- What it does: the surface that a wearer's forefoot stands on, and the upper skin of a sandwich sole.
- Datum: the vertical axis of the drive below, x forward.
- Below it: a 13 mm core on a 2 mm lower skin. Both have a rear edge at x = -63, sides at y = ±78 and a round front of 82 mm radius.
- Drive: six M4 countersunk screws from above, on 25 mm radius, first one on +x. Nothing may stand proud under the shoe.
- M4 screws from below at x = -35 and 19, y = ±70.5.
- M3 screws from below at (50.2, ±55.7), (70.9, ±24.4), (-58, ±74) and (-48, ±74).
- Load: 1260 N at each step. At toe-off one front caster of the drive may carry all of it, up to 44 mm ahead of the drive's front screw, since the drive swivels and the caster's rollers trail.
- Carried on the foot, so every gram counts. Low cost matters too.
- Indoor use; 60 needed a year.

1260 N acting 44 mm ahead of the front screw bends the sole with 55 N m. The skins lie 15.5 mm apart between their middles, so each carries 3.58 kN. At the front screw about 90 mm of this plate's width remains. At 3 mm thick that is 13.3 MPa, far below what phenolic laminate bears, so a dearer carbon plate would gain nothing in strength.

The plate is routed from 3 mm sheet: outline, holes and windows in one clamping, with no tooling. Its outline follows the core and the lower skin.

Ten windows, five a side, take out mass where no screw needs support. Their corners have 2.5 mm radii, which a 5 mm cutter leaves. The shoe's sole bridges them.

The six drive screws are countersunk to 8.96 mm, the size of an M4 head, so they sit flush under the shoe. The other twelve holes are plain clearance holes, 4.5 mm for M4 and 3.4 mm for M3.

The part in CadQuery (millimetres):

```python
"""Toe footplate."""

import math
import cadquery as cq

SIDES = (1, -1)


def polar(r, angle):
    return r * math.cos(math.radians(angle)), r * math.sin(math.radians(angle))


def pitch_circle(r, count, start=0):
    return [polar(r, start + 360 * k / count) for k in range(count)]


def both_sides(*points):
    return [(x, side * y) for side in SIDES for x, y in points]


CLEAR = {1.6: 1.8, 2: 2.1, 2.5: 2.9, 3: 3.4, 4: 4.5, 5: 5.5}
SINK = {2.2: 3.8, 3: 6.72, 4: 8.96}  # ISO 7050 and ISO 10642 heads
MODULE_BOLTS = pitch_circle(25, 6)
SKIN = 3
HALF, CORNER = 78, 26  # half width; where a straight side meets the round end
SOLE_R = math.hypot(HALF, CORNER)
WALL_T = 15
WALL_Y = HALF - WALL_T / 2
HEEL_FRONT, BAR_LENGTH, BEAM_LENGTH, TOE_REAR = 63, 18, 20, -63
SHORTER = 20
BAR_X = HEEL_FRONT + SHORTER
BEAM_X = BAR_X + BAR_LENGTH + BEAM_LENGTH / 2
TOE_X = BEAM_X + BEAM_LENGTH / 2 - TOE_REAR
PIVOT_X = 20
LUG_T = 8
LUG_SCREWS = (-5, 5)
LUG_Y = HALF - LUG_T / 2
TOE_WALL = dict(x=-8, length=68, top=150, window=38, window_z=121, screws=27)
WALL_FEET = 27
TOE_POSTS = both_sides(polar(75, 48), polar(75, 19))


def sole_outline(edge):
    """Round at one end, cut square at x = edge."""
    return (
        cq.Workplane("XY")
        .moveTo(edge, -HALF)
        .lineTo(CORNER, -HALF)
        .threePointArc((SOLE_R, 0), (CORNER, HALF))
        .lineTo(edge, HALF)
        .close()
    )


def wall_points(wall, spacing):
    return both_sides((wall["x"] - spacing, WALL_Y), (wall["x"] + spacing, WALL_Y))


TOE_LUG_SCREWS = both_sides(*[(BEAM_X + PIVOT_X - TOE_X + dx, LUG_Y) for dx in LUG_SCREWS])
TOE_WINDOWS = [
    [(-54, 3), (-54, 32), (-30, 19)],
    [(-51, 38), (-22, 23), (-22, 57)],
    [(-15, 33), (-15, 59), (18, 59)],
    [(-3, 35), (28, 58), (44, 22)],
    [(34, 4), (70, 4), (54, 30)],
]

plate = sole_outline(TOE_REAR).extrude(SKIN)

for window in TOE_WINDOWS:
    opening = cq.Workplane("XY").polyline(window).close().extrude(SKIN).edges("|Z").fillet(2.5)
    plate = plate.cut(opening).cut(opening.mirror("XZ"))

plate = (
    plate.faces(">Z")
    .workplane(origin=(0, 0, SKIN))
    .pushPoints(wall_points(TOE_WALL, WALL_FEET))
    .hole(CLEAR[4])
    .faces(">Z")
    .workplane(origin=(0, 0, SKIN))
    .pushPoints(TOE_POSTS + TOE_LUG_SCREWS)
    .hole(CLEAR[3])
    .faces(">Z")
    .workplane(origin=(0, 0, SKIN))
    .pushPoints(MODULE_BOLTS)
    .cskHole(CLEAR[4], SINK[4], 90)
)

result = plate
```
